- Closes the bottom of an outdoor battery cabinet to IP55 and lets the site cables in. 200 a year.
- Datum: mid width, cabinet front, upper face of the floor.
- It fits between side walls 1,677 mm apart, a front frame whose rear is at 32 mm and a rear frame at 895.5 mm. A bead of sealant must go round it from above.
- Three floor beams lie 2 mm below the upper face. M8 bolts pass down into them at 135 and 595 mm either side of the middle, 185 and 567 mm back. They hold two racks, whose modules weigh up to 12 x 50 x 9.81 = 5.9 kN.
- Gland plate: centred 560 mm to the left, 710 mm back. Its gasket leaves 254 x 94 mm free inside. Four M6 screws stand at ±90 and ±55 mm from its centre.
- Water sensor: one M4 screw at mid width, 710 mm back.
- Screws can be reached from above only.

The floor has to seal and locate, while the beams carry. So 2 mm galvanised sheet is enough: the rack bolts stand directly over the beams, and their load passes straight through the sheet.

It is a shallow pan, 1,677 x 863.5 mm, with edges turned down by 25 mm. The edges stiffen the sheet and give upright faces to weld to walls and frames. Their bends have an outside radius of 5 mm, which leaves a groove along the walls for the sealant.

Eight 11 mm holes pass the M8 rack bolts with 1.5 mm of play all round. The cable window is 240 x 80 mm, so the whole gasket lies on flat metal.

The sheet is punched, then folded. Punching also draws the collars for the four M6 screws and the M4 screw. A collar is 3.5 mm long, which gives more thread than the bare sheet and saves nuts that nobody could hold from below.

The part in FreeCAD (millimetres):

```python
"""Floor. Its upper face is on z = 0."""

import FreeCAD as App
import Part
from FreeCAD import Vector

SKIN = 1.5
PLATE = 2
HEAVY = 3
PANEL_R = 3
WIDTH = 1680
DEPTH = 900
WALL_X = WIDTH / 2 - SKIN
RECESS_D = 30
FLOOR_Y = (RECESS_D + PLATE, DEPTH - SKIN - HEAVY)
GLAND_AT = (-560, 710)
GLAND_WINDOW = (240, 80)
GLAND_SEAL, GLAND_SCREW_X = (270, 110), 90  # middle line of the gasket; the screws stand in from its ends, so that the plate stays flat
GLAND_SCREWS = [(s * GLAND_SCREW_X, k * GLAND_SEAL[1] / 2) for s in (-1, 1) for k in (-1, 1)]
RACK_X = 365
RACK_Y = 152
RACK_D = 448
RACK_BOLT_X, RACK_BOLT_Y = 230, 191
RACK_MID = RACK_Y + RACK_D / 2
BEAM_Y = (RACK_MID - RACK_BOLT_Y, RACK_MID + RACK_BOLT_Y, 840)
Z = Vector(0, 0, 1)


def block(x, y, z):
    """A box from three spans."""
    return Part.makeBox(abs(x[1] - x[0]), abs(y[1] - y[0]), abs(z[1] - z[0]), Vector(min(x), min(y), min(z)))


def bosses(points, d, length):
    """Cylinders that go down from the points."""
    return [Part.makeCylinder(d / 2, length, Vector(*p), -Z) for p in points]


def collars(part, points, d, t):
    """Drawn and tapped collars. The points lie on the face that the screw enters."""
    length = t + min(t, 0.4 * d, 1.5)
    return part.fuse(bosses(points, d + t, length)).cut(bosses(points, d, length))


def pan_fold(across, along, t, r, high):
    """One half of a pan: its floor, with the walls at -x and +x."""
    half = across / 2
    span = along / 2 - t - r
    ears = along / 2 - t - 0.2
    relief = r + 2 * t
    fold = block((-half, half), (-span, span), (-high, 0))
    fold = fold.cut(block((t - half, half - t), (-span, span), (-high, -t)))
    for z, radius in ((-t, r), (0, r + t)):
        bends = [e for e in fold.Edges if abs(e.CenterOfMass.y) < 0.001 and abs(e.CenterOfMass.z - z) < 0.001]
        fold = fold.makeFillet(radius, bends)
    walls = [block((side * half, side * (half - t)), (-ears, ears), (-high, -relief)) for side in (-1, 1)]
    return fold.fuse(walls).removeSplitter()


def pan(length, width, t, high, r):
    """A folded pan with closed, relieved corners and its outer face on z = 0. The walls go down."""
    # The reliefs leave a small opening at each corner, which the sealant plugs
    other = pan_fold(width, length, t, r, high).rotated(Vector(0, 0, 0), Z, 90)
    return pan_fold(length, width, t, r, high).fuse(other).removeSplitter()


def window(point, width, height, r):
    """The cutter for a window with round corners."""
    x, y = point
    cutter = block((x - width / 2, x + width / 2), (y - height / 2, y + height / 2), (-PLATE, 0))
    return cutter.makeFillet(r, [e for e in cutter.Edges if abs(e.CenterOfMass.z + PLATE / 2) < 0.001])


rack_bolts = [(s * RACK_X + k * RACK_BOLT_X, y, 0) for s in (-1, 1) for k in (-1, 1) for y in BEAM_Y[:2]]
floor = pan(2 * WALL_X, FLOOR_Y[1] - FLOOR_Y[0], PLATE, 25, PANEL_R)
floor = floor.translated(Vector(0, sum(FLOOR_Y) / 2, 0))
floor = floor.cut(bosses(rack_bolts, 11, PLATE))
floor = floor.cut(window(GLAND_AT, *GLAND_WINDOW, 10))
floor = collars(floor, [(GLAND_AT[0] + x, GLAND_AT[1] + y, 0) for x, y in GLAND_SCREWS], 6, PLATE)
floor = collars(floor, [(0, GLAND_AT[1], 0)], 4, PLATE)  # for the water sensor

result = floor.removeSplitter()
Part.show(result)
```
